In the little finger of a prosthetic hand, the middle joint must follow the knuckle. One rigid piece does this, running inside the first segment from a pin on the knuckle block to a pin on the middle segment.

Take the knuckle's axis as datum, X toward the tip and Z toward the palm side, with the finger straight. The first pin is at X −3.64, Z 3.28, the second at X 28.43, Z −3.21. Both are 2 mm in diameter. The slot between them is 1.6 mm wide, and 6.4 mm high at its narrowest; the piece is threaded in through it.

A full-force grip pulls on it with about 40 N. A 20 N push on the fingertip can load it with up to 250 N of compression before the joints' stops share it. Both joints turn about 90°. Quantity 30 a year.

Compression decides the thickness. The pins are √(32.07² + 6.49²) = 32.72 mm apart, and that is the distance from eye to eye.

A brass strip 2.4 mm wide and 1.2 mm thick, held only at its pins, buckles at about 350 N, above the 250 N asked. At 1 mm it would buckle near 200 N. The 1.2 mm also leaves 0.2 mm on each side in the slot, whose walls support it further.

The eyes are 4.4 mm across, so they pass the 6.4 mm high slot. Beside each hole the two walls together have 2.8 mm² of section, or about 89 MPa at 250 N. The sheet must be half-hard, which yields near 360 MPa. Annealed C260 can yield under 100 MPa, and the strip carries about 122 MPa at its buckling load.

C260 brass runs well on steel pins without grease. The outline is laser-cut from sheet, and the holes are reamed to 2.05 mm, because play here becomes play at the fingertip.

The model, in build123d:

```python
"""Little link, laid flat: the origin is the centre of the knuckle-side eye, on one face; X runs to the other eye, Z along the pins."""

import math
from build123d import *

LITTLE_FIRST = 32
LINK_T = 1.2
LINK_W = 2.4
LINK_EYE = 4.4
LINK_HOLE = 2.05
ROOT_CRANK = (4.9, 138)
TAIL_CRANK = (4.8, -138)
CUT = Mode.SUBTRACT


def patch(x0, x1, y0, y1, mode=Mode.ADD):
    with Locations(((x0 + x1) / 2, (y0 + y1) / 2)):
        Rectangle(abs(x1 - x0), abs(y1 - y0), mode=mode)


def polar(radius, angle):
    """A place in a joint's plane, so far from its pin."""
    return Pos(radius * math.cos(math.radians(angle)), 0, radius * math.sin(math.radians(angle)))


def link_length(length, crank):
    """From eye to eye, for a segment so long: both of its joints are straight together."""
    return ((Pos(length, 0, 0) * polar(*TAIL_CRANK)).position - polar(*crank).position).length


length = LITTLE_FIRST
crank = ROOT_CRANK

eyes = [(0, 0), (link_length(length, crank), 0)]
with BuildPart() as link:
    with BuildSketch():
        patch(0, eyes[1][0], -LINK_W / 2, LINK_W / 2)
        with Locations(*eyes):
            Circle(LINK_EYE / 2)
            Circle(LINK_HOLE / 2, mode=CUT)
    extrude(amount=LINK_T)

result = link.part
```
